Bracket between two height-setting studs and the upright plate of a valve stand.

- Datum: midpoint between the stud axes, at the bracket's underside; x toward the reactor, y along the stud row.
- Studs: M16, vertical, at y = ±72. A nut supports the bracket from below. Above, each stud passes a steel guide sleeve, 26 mm across, which is welded to the bracket and located by a 20 mm spigot 2.5 mm long. A lock nut sits on the sleeve.
- Upright: steel plate 166 mm wide, its reactor-side face at x = 25. Its M6 screws enter from the other side at y = ±61, height 35, and y = 0, height 88.
- Gusset plates will be welded across both ends.
- Load: 40 N·m at the stud line, tipping the upright away from the reactor.
- 60 a year, indoors.

The bracket turns a horizontal seat on two studs into a vertical face for the upright, so one folded angle does the job. It is 3 mm S235, laser-cut and folded, and powder coated only once the gussets and sleeves are welded on.

The seat runs from x = -24 to 28, enough for the 26 mm sleeves and the nuts. The vertical leg's inner face is at x = 25, where the upright bears on it. At 97 mm high it reaches past the top screw at 88.

The width of 180 mm covers the upright and leaves metal outside the studs. The weakest section is the stud line, less two 20.5 mm holes for the sleeve spigots: 139 x 3² / 6 = 208 mm³. There 40 N·m gives 192 MPa against a yield of 235, before the gussets and sleeves help.

A 3 mm leg is too thin for a good M6 thread, so three 8.7 mm holes take pressed-in nuts.

The model, in CadQuery:

```python
"""Support."""

import cadquery as cq

SIDES = (-1, 1)
CLINCH_HOLE = {3: 4.2, 4: 5.4, 5: 6.4, 6: 8.7}
COLUMN_PITCH = 144
GUIDE_SPIGOT = (20, 2.5)
SUPPORT_Z, SUPPORT_T, SUPPORT_W, SUPPORT_H, SUPPORT_X = 874, 3, 180, 97, (-24, 28)
UPRIGHT_SCREWS = ((-61, 909), (61, 909), (0, 962))

COLUMNS = [(0, s * COLUMN_PITCH / 2) for s in SIDES]

toe, heel = SUPPORT_X
support = (
    cq.Workplane("XZ")
    .polyline([
        (toe, 0),
        (heel, 0),
        (heel, SUPPORT_H),
        (heel - SUPPORT_T, SUPPORT_H),
        (heel - SUPPORT_T, SUPPORT_T),
        (toe, SUPPORT_T),
    ])
    .close()
    .extrude(SUPPORT_W / 2, both=True)
)

# inner bend radius t, outer 2 t
support = support.edges("|Y").edges(">X and <Z").fillet(2 * SUPPORT_T)
support = (
    support.edges("|Y")
    .edges(cq.selectors.NearestToPointSelector((heel - SUPPORT_T, 0, SUPPORT_T)))
    .fillet(SUPPORT_T)
)

column_holes = (
    cq.Workplane("XY")
    .pushPoints(COLUMNS)
    .circle((GUIDE_SPIGOT[0] + 0.5) / 2)
    .extrude(SUPPORT_T)
)
screw_holes = (
    cq.Workplane("YZ")
    .pushPoints([(y, z - SUPPORT_Z) for y, z in UPRIGHT_SCREWS])
    .circle(CLINCH_HOLE[6] / 2)
    .extrude(heel)
)

result = support.cut(column_holes).cut(screw_holes)
```
